A drive shaft leaves the front of a vehicle at 540 rpm and meets a universal joint. We need the fixed guard around that joint, 50 a year, used outdoors.

Measure from the hub's front face, along the shaft. The face has four M5 threads on an 84 circle, at 45° to the vertical. The shaft is 50 across for the first 5 mm. The joint's centre is at 143, and from there the driven shaft falls away at 29°, or 25° to 32° as it follows the road; its cover is a bell, 110 across for the first 25 along the shaft and 76 across at 76. The guard should reach at least 40 past the joint's centre.

At 157 to 161 the guard passes under a steel panel, whose lower edge is arched 206 across, concentric with the shaft.

The joint's M12 clamp screw, head 18 across, goes in from straight below at 59, and 20.8 to the right of the axis, seen from the front. It must be fitted with the guard in place.

What is wanted is a round shell, closed at the hub and open at the front, with one way in for a screw. At 50 a year I spin it from 1.5 mm DC01 over a single former; a drawing die would not pay. It is then painted, since bare DC01 rusts outdoors.

The flat back has a 60 hole, which leaves 5 all round the shaft, and four 5.5 holes for the M5 screws. From there the wall turns out through 12 mm bends and widens gently from 180 to 196 across at the mouth. The taper lets the shell come off its former. Where it passes the panel it is about 193 across, so it clears the 206 arch by more than 6.

It is 197 long and ends 54 past the joint's centre. The sloping shaft still leaves the mouth freely: at 32° its cover stays more than 20 off the wall.

A 24 hole in the underside, in line with the clamp screw, passes the 18 head and its key.

Left open, that hole would let a finger through: the turning screw's head passes about 43 behind it, where ISO 13857 asks for 120. So I shut it with a bought snap-in plug of soft EPDM rubber for a 24 hole in 1.5 sheet, one that only a screwdriver lifts out. It goes in once the clamp screw is tight, and before the shaft turns. Cut straight up through the round wall, the hole is 24.7 long across the shaft and its edge bows by 0.8; the plug's lip, about 30 across, covers the one and bends to the other.

The model, in CadQuery:

```python
"""PTO guard. The hub's front face is z = 0 and the shaft runs along +z; the guard's underside lies toward -y."""

import cadquery as cq

HUB_L = 100
HUB_NOSE_PCD = 84
PTO_END = 197
GROOVE_D = 29.4
GROOVE_BACK = 38
GUARD_D, GUARD_L = 194, 197

CLEAR = {3: 3.4, 4: 4.5, 5: 5.5, 6: 6.6, 8: 9, 10: 11, 12: 13.5}


def inset(line, t):
    """The open line moved t to its left."""
    ways = [(cq.Vector(*q) - cq.Vector(*p)).normalized() for p, q in zip(line, line[1:])]
    normals = [cq.Vector(-w.y, w.x) for w in ways[:1] + ways + ways[-1:]]
    moved = [cq.Vector(*p) + (a + b) * (t / (1 + a.dot(b))) for p, a, b in zip(line, normals, normals[1:])]
    return [(p.x, p.y) for p in moved]


def corners(p, q):
    """Selects the sketch's vertices at p and q."""
    return cq.selectors.NearestToPointSelector((*p, 0)) + cq.selectors.NearestToPointSelector((*q, 0))


GUARD, GUARD_T, GUARD_BEND = [(30, 0), (GUARD_D / 2 - 26, 0), (GUARD_D / 2 - 7, 26), (GUARD_D / 2 + 1, GUARD_L)], 1.5, 12
YOKE_BOLT_X, KEY_HOLE = GROOVE_D / 2 + 6.1, 24  # the joint's clamp screw lies in a groove round the drive shaft, and is reached through the guard's underside; a snap-in rubber plug then shuts the hole

inner = inset(GUARD, GUARD_T)
section = (
    cq.Sketch()
    .polygon([*GUARD, *inner[::-1], GUARD[0]])
    .vertices(corners(*GUARD[1:3]))
    .fillet(GUARD_BEND + GUARD_T)
    .reset()
    .vertices(corners(*inner[1:3]))
    .fillet(GUARD_BEND)
    .reset()
)

bolt_holes = (
    cq.Workplane("XY")
    .polarArray(HUB_NOSE_PCD / 2, 45, 360, 4)
    .circle(CLEAR[5] / 2)
    .extrude(GUARD_T)
)
key_hole = (
    cq.Workplane("XZ", origin=(YOKE_BOLT_X, -GUARD_D / 2 - 10, PTO_END - GROOVE_BACK - HUB_L))
    .circle(KEY_HOLE / 2)
    .extrude(-40)
)

guard = (
    cq.Workplane("XZ")
    .placeSketch(section)
    .revolve(360, (0, 0, 0), (0, 1, 0))
    .cut(bolt_holes)
    .cut(key_hole)
)

result = guard
```
